A film camera stands on a dovetail slide, held between two of these parts on a sheet platform. Datum: the slide's centre line, at the platform's top face.

- Slide: 10 mm high; its flanks lean inward at 30 degrees from vertical and, drawn on to the platform, are 64 mm apart there.
- On one side the part bears on the slide itself. On the other it stands 13 mm farther out and turned by 1.5 degrees, behind a wedge with the same flank.
- Tightening the wedge pushes each part outward with about 2 kN. It must not creep, or the camera's aim shifts.
- Platform: aluminium sheet, 4 mm thick.
- The camera's flat base is 120 mm wide and rests on the slide, so nothing may stand higher than 10 mm.
- Room: 65 mm each way along the slide from the part's middle, as holes for a screwdriver follow in the platform, and 85 mm outward from the centre line.
- Under the platform, on the side without the wedge, a block reaches 42 mm out from the centre line, from 26 mm ahead of the part's middle to 6 mm behind it. Screws and their nuts must clear it.
- 60 a year, two per product.

The wedge's 2 kN acts on a flank that leans by 30 degrees, so it also lifts the jaw with 2 x tan 30° = 1.2 kN. Three M5 screws hold it down; the middle one stands 14 mm off the part's middle, clear of the block under the platform. Two 6 mm dowels, 62 mm apart, take the side force, at 35 MPa of shear each.

Separate drilling would scatter that 62 mm more than two close dowels allow. So the jaw is screwed down first, and its dowel holes are then drilled and reamed through jaw and platform together. The price is that each jaw belongs to its platform and its side.

It is milled from 6061, 120 mm long, with a 60 degree cutter for the flank. At 9 mm high it stays 1 mm under the camera, and the screw heads sink 5 mm. The flank stops 1 mm below the top, which leaves no knife edge.

The part in FreeCAD (millimetres):

```python
"""Jaw. Screwed to the platform; the dowel holes are then drilled and reamed through both."""

import math
import FreeCAD as App
import Part
from FreeCAD import Vector

CLEAR = {3: 3.4, 4: 4.5, 5: 5.5, 8: 9}
DOWEL_D = 6
DOVETAIL_HALF = 32
DOVETAIL_SLOPE = 30
JAW_LENGTH = 120
JAW_HEEL = 54
JAW_HEIGHT = 9
JAW_SCREWS = (-48, -14, 48)
JAW_DOWELS = (-31, 31)
JAW_SCREW_Y = 42


def drilled(shape, place, *steps):
    """A hole that goes down from its place, through steps (diameter, depth)."""
    for d, depth in steps:
        shape = shape.cut(Part.makeCylinder(d / 2, depth, place, Vector(0, 0, -1)))
    return shape


def flank(height):
    """Half the dovetail's width at a height over its underside."""
    return DOVETAIL_HALF - height * math.tan(math.radians(DOVETAIL_SLOPE))


def undercut():
    """The face (y, z) of a jaw that lies on a flank."""
    return [(flank(JAW_HEIGHT - 1), JAW_HEIGHT), (flank(JAW_HEIGHT - 1), JAW_HEIGHT - 1), (flank(0), 0)]


points = [Vector(-JAW_LENGTH / 2, y, z) for y, z in [*undercut(), (JAW_HEEL, 0), (JAW_HEEL, JAW_HEIGHT)]]
jaw = Part.Face(Part.makePolygon(points + points[:1])).extrude(Vector(JAW_LENGTH, 0, 0))
for x in JAW_SCREWS:
    jaw = drilled(jaw, Vector(x, JAW_SCREW_Y, JAW_HEIGHT), (9.5, 5), (CLEAR[5], JAW_HEIGHT))
for x in JAW_DOWELS:
    jaw = drilled(jaw, Vector(x, JAW_SCREW_Y, JAW_HEIGHT), (DOWEL_D, JAW_HEIGHT))

result = jaw
Part.show(result)
```
